The fixed base of an industrial robot stands on a pedestal and carries the turning axis. Datum: centre of its underside, z up, y forward.

1. Pedestal: eight M20 threads at radius 269, at 17.5° and 52.5° either side of the x axis; 12 mm dowels at x = ±269.
2. Reducer: 220 mm diameter, seated at z = 100, twelve M16 screws at radius 85.
3. Bearing inner ring: centred on 368 mm, seated at z = 145, sixteen M12 screws at radius 168. The outer ring, 450 mm across, turns round it above z = 151.
4. Cable pipe: 68 mm spigot below z = 100.
5. Socket plate: 172 x 56 mm, at y = -338, z = 34, four M5 screws; cables run inward from it.
6. A turntable turns above z = 195. The turret on it has a blind 8 mm hole at x = 40, y = 322, 30 mm deep from its underside at z = 197; a gauge pushed up into it drops into the base only with the axis at zero.
7. A stop pin, 60 mm in diameter over its urethane sleeve, circles at radius 340 from z = 88 up. It must be caught at 151° from the front either way, with 18.8 kN.
8. Load: 20 kN m tilting, in any direction.
9. An earth bar and a cable clip hang inside.
10. 1,000 a year.

A drum, a cable box and stop lugs in one piece call for a sand casting; grey iron is stiff enough and cuts well. It is cast upside down round a core, with at least 1.2° of draft.

The drum's wall is about 18 mm. Its foot flange is 72 mm high, and counterbores 30 mm deep leave 42 mm under the M20 heads. With the robot facing forward, the worst screw takes 20 kN m x 213 mm / 208,300 mm² = 20 kN; turned partly aside, it takes 22 kN.

The deck under the reducer is 26 mm thick, so its M16 threads run 1.6 diameters deep. A step above it carries the bearing ring at z = 145, and both centring seats are bored from above.

The cable box runs through to the front of the drum and is 80 mm high, so the stop pin passes 8 mm over its front end. Two rear lugs rise to 128 mm and catch the pin on 40 mm of its length. The top of the drum ends at 193 mm, clear of the turntable.

CAD program (CadQuery, mm):

```python
"""Base."""

import math
import cadquery as cq

SIDES = (1, -1)
PITCH = {2.5: 0.45, 3: 0.5, 4: 0.7, 5: 0.8, 6: 1, 8: 1.25, 10: 1.5, 12: 1.75, 16: 2, 20: 2.5}  # ISO 261
CLEARANCE = {2.5: 2.9, 3: 3.4, 4: 4.5, 5: 5.5, 6: 6.6, 8: 9, 10: 11, 12: 13.5, 16: 17.5, 20: 22}  # ISO 273
COUNTERBORE = {6: 11, 8: 15, 10: 17, 12: 20, 16: 26, 20: 33}
LEAD = 0.8  # lead-in chamfer of bores
DRAFT = 1.2  # degrees, sand castings
POINT = 118  # drill point
DOWEL_SLIP = 12.1
SLEW_CARRIER_D, SLEW_CARRIER_Z = 220, 100
BASE_BOLT_R = 269
BASE_BOLTS = [(BASE_BOLT_R * math.cos(math.radians(a + b)), BASE_BOLT_R * math.sin(math.radians(a + b)))
              for a in (0, 180) for b in (-52.5, -17.5, 17.5, 52.5)]
BASE_R, DRUM_R, BASE_FLANGE_H, BASE_H = 290, 246, 72, 193
DECK_Z = 74
RING_SEAT_Z = 145
RING_RACE = 184
BASE_SKIN = [(0, 0), (BASE_R + 1, 0), (BASE_R - 1, 62), (280, BASE_FLANGE_H), (252, BASE_FLANGE_H), (DRUM_R + 1.5, 80), (DRUM_R - 1, 185), (237, BASE_H), (230, BASE_H),
             (228, 140, 3), (194, 140), (192, RING_SEAT_Z + 3), (154, RING_SEAT_Z + 3), (152, 105), (0, 105)]
BASE_HOLLOW = [(0, -4), (242, -4), (239, 52), (229, 66), (227, 120, 4), (194, 120, 4), (172, DECK_Z), (0, DECK_Z)]
BOX_W, BOX_H, BOX_Y, BOX_WALL = 194, 80, 338, 16
BOX_NOTCH, BOX_NOTCH_X, BOX_NOTCH_Z = (24, 16, 3), 27, 70  # two in the top edge of the connector box
LUG_X, LUG_W, LUG_H = 92, 88, 128
LUG_SPANS = ((200, 276), (200, BOX_Y - 4))  # the rear pair stops axis 1
LUG_LAND, LUG_BEVELS = 8, (22, 36)  # their ends slant toward the middle
PLATE_W = 172
PLATE_H = 56
PLATE_Z = 34
PIPE_SEAT = 68
BASE_CLIP = (22, -130, 56)
BAR_L = 196
BAR_W = 20
BAR_SEAT, BAR_PAD = (120, 0, DECK_Z - 6), (BAR_W + 6, BAR_L + 6, 5)


def chamfered(profile):
    """The corners of a half section, with its chamfers."""
    points = []
    for before, here, after in zip(profile[-1:] + profile[:-1], profile, profile[1:] + profile[:1]):
        if len(here) > 2:
            points += [tuple(h + (o - h) * here[2] / math.dist(here[:2], other[:2]) for h, o in zip(here[:2], other)) for other in (before, after)]
        else:
            points.append(here)
    return points


def turn(profile, z=0):
    """Revolves a half section about Z."""
    return cq.Workplane("XZ", origin=(0, 0, z)).polyline(chamfered(profile)).close().revolve(360, (0, 0, 0), (0, 1, 0))


def oblong(width, height, radius):
    return cq.Sketch().rect(width, height).vertices().fillet(radius)


def lug_plan(root, end, bevel, r=10):
    inner, outer = LUG_X - LUG_W / 2 + r, LUG_X + LUG_W / 2 - r
    points = [(inner, root + r), (outer, root + r), (outer, end - r), (outer - LUG_LAND, end - r), (inner, end - r - bevel)]
    return cq.Workplane("XY").polyline(points).close().offset2D(r)


def seat(z, d, depth):
    """A bored seat with a flat floor and a lead-in."""
    return turn([(0, 0), (d / 2 + LEAD, 0), (d / 2, -LEAD), (d / 2, -depth), (0, -depth)], z)


def top(z):
    return cq.Workplane("XY", origin=(0, 0, z))


def underside(origin):
    return cq.Workplane(cq.Plane(origin, (1, 0, 0), (0, 0, -1)))


def drilled(places, d, depth, mouth=None):
    """Pointed holes at these places, with a wider mouth if given."""
    tip = d / 2 / math.tan(math.radians(POINT / 2))
    hole = turn([(0, 0), *(mouth or [(d / 2, 0)]), (d / 2, -depth), (0, -depth - tip)]).val()
    return places.eachpoint(lambda loc: hole.moved(loc), True)


def tapped(places, m, depth, through=False):
    """Threads are plain, at their major diameter."""
    pitch = PITCH[m]
    if through:
        return drilled(places, m, depth + 2.5 * pitch)
    d = round(m - pitch + 0.001, 1)
    return drilled(places, d, depth + 3 * pitch, [(m / 2, 0), (m / 2, -depth), (d / 2, -depth)])


# connector box and lugs
base = top(0).placeSketch(oblong(BOX_W, 2 * BOX_Y + 4, 12)).extrude(BOX_H, taper=DRAFT)
base = base.edges(">Z").fillet(9)
for (root, end), bevel, a in zip(LUG_SPANS, LUG_BEVELS, (0, 180)):
    lug = lug_plan(root, end, bevel).extrude(LUG_H, taper=DRAFT).rotate((0, 0, 0), (0, 0, 1), a)
    base = base.union(lug).union(lug.mirror("YZ"))
base = base.edges(">Z").fillet(6)
base = base.cut(
    top(BOX_H)
    .pushPoints([(s * BOX_NOTCH_X, -BOX_Y) for s in SIDES])
    .placeSketch(oblong(*BOX_NOTCH))
    .extrude(BOX_NOTCH_Z - BOX_H, taper=3)
)

# drum
base = base.cut(top(0).circle(235).extrude(BASE_H))
base = base.union(turn(BASE_SKIN)).cut(turn(BASE_HOLLOW))
base = base.cut(
    top(-4)
    .placeSketch(oblong(BOX_W - 3 * BOX_WALL, 2 * (BOX_Y - BOX_WALL), 10))
    .extrude(BOX_H - BOX_WALL + 4, taper=2)
)

# pads under the deck
base = base.union(
    cq.Workplane("XY", origin=(BASE_CLIP[0] - 10, BASE_CLIP[1], DECK_Z))
    .circle(26)
    .extrude(BASE_CLIP[2] - DECK_Z, taper=5)
)
base = base.union(
    cq.Workplane("XY", origin=BAR_SEAT)
    .placeSketch(oblong(*BAR_PAD))
    .extrude(DECK_Z - BAR_SEAT[2], taper=-5)
)

# connector plate seat and window
plate = cq.Workplane("XZ", origin=(0, -BOX_Y, PLATE_Z))
base = base.cut(plate.placeSketch(oblong(PLATE_W + 2, PLATE_H + 2, 4)).extrude(4))
base = base.cut(plate.placeSketch(oblong(136, 44, 4)).extrude(-22))

# bored seats
base = base.cut(seat(RING_SEAT_Z + 3, 2 * RING_RACE, 3))
base = base.cut(seat(105, SLEW_CARRIER_D, 5))
base = base.cut(seat(SLEW_CARRIER_Z, PIPE_SEAT, 27))

# holes
bolt_d, bolt_bore = CLEARANCE[20], COUNTERBORE[20]
bolt_mouth = [(bolt_bore / 2 + 0.4, 0), (bolt_bore / 2, -0.4), (bolt_bore / 2, -30), (bolt_d / 2, -30)]
base = base.cut(drilled(top(BASE_FLANGE_H).pushPoints(BASE_BOLTS), bolt_d, BASE_FLANGE_H + 1, bolt_mouth))
base = base.cut(drilled(underside((0, 0, 0)).pushPoints([(s * BASE_BOLT_R, 0) for s in SIDES]), DOWEL_SLIP, 20))
# a gauge drops into this one and its pair across the joint only with that axis at zero
base = base.cut(drilled(top(BOX_H).pushPoints([(40, 322)]), 8, 10))
base = base.cut(tapped(top(SLEW_CARRIER_Z).polarArray(85, 15, 360, 12), 16, 26, through=True))
base = base.cut(tapped(top(RING_SEAT_Z).polarArray(168, 11.25, 360, 16), 12, 22))
base = base.cut(tapped(plate.rarray(2 * 78, 2 * 19, 2, 2), 5, 11))
base = base.cut(tapped(underside(BASE_CLIP).pushPoints([(0, 0)]), 6, 13))
base = base.cut(tapped(underside(BAR_SEAT).pushPoints([(0, s * (BAR_L / 2 - 8)) for s in SIDES]), 6, 14))

result = base
```
